The idler of a belt drive sits in a sliding tensioner, and something fixed has to take the screw that draws it outward. That is this part; 200 a year.

Datum: midway between two M4 threads in the flat wall that carries the drive, 22 apart across the belt. x runs along the belt toward the idler, z off the wall. The tensioner's end face is at x 8, give or take 2 as it slides, and has an M4 thread on the centre line at z 12.6. Its foot is 34 wide.

There is 30 of height under a cover. Outward, a column begins at x -39. A switch lead leaves the wall 30 to one side of the centre line. With both belt runs set to 100 N, the screw pulls 200 N toward the idler. The key for adjusting comes from the outer end.

The pull acts 12.6 mm above the wall, so it tries to tip the block over its inner edge: 200 x 12.6 = 2,520 N mm. The two M4 screws stand 5 mm from that edge and share 504 N, about 250 N each, which is little for M4. A foot 10 mm long is therefore enough.

The block is milled from 6061-T6 plate, 10 x 34 x 20 mm. It is as wide as the tensioner's foot and stays clear of the lead. The fixing screws pass through its full height, leaving 10 mm to the cover for their heads.

The tensioning screw goes through a plain hole at 12.6 mm. Its head is sunk 4.5 mm into the outer face, with 5.5 mm of metal behind it to pull against. The inner face stands 3 mm from the tensioner at mid-adjustment, so the tensioner can still move its 2 mm outward.

CAD program (CadQuery, mm):

```python
"""Jack block."""

import cadquery as cq

SIDES = (-1, 1)
CLEAR = {3: 3.4, 4: 4.5, 5: 5.5, 6: 6.6, 8: 9}  # ISO 273, medium
SINK = {3: 6.2, 4: 8, 5: 9.5, 6: 11, 8: 14}  # counterbores for ISO 4762 heads
BELT_MID = 12.6
FORK_FOOT_W = 34
JACK_T, JACK_H, JACK_SCREW, JACK_SINK = 10, 20, 11, 4.5

JACK_HOLES = [(0, side * JACK_SCREW) for side in SIDES]


def make_jack_block():
    """Origin: on the seat, middle of the outer face."""
    return (
        cq.Workplane("XY")
        .box(JACK_T, FORK_FOOT_W, JACK_H, centered=(False, True, False))
        .faces("<X")
        .workplane(origin=(0, 0, BELT_MID))
        .cboreHole(CLEAR[4], SINK[4], JACK_SINK)
        .faces(">Z")
        .workplane(origin=(JACK_T / 2, 0, JACK_H))
        .pushPoints(JACK_HOLES)
        .hole(CLEAR[4])
    )


result = make_jack_block()
```
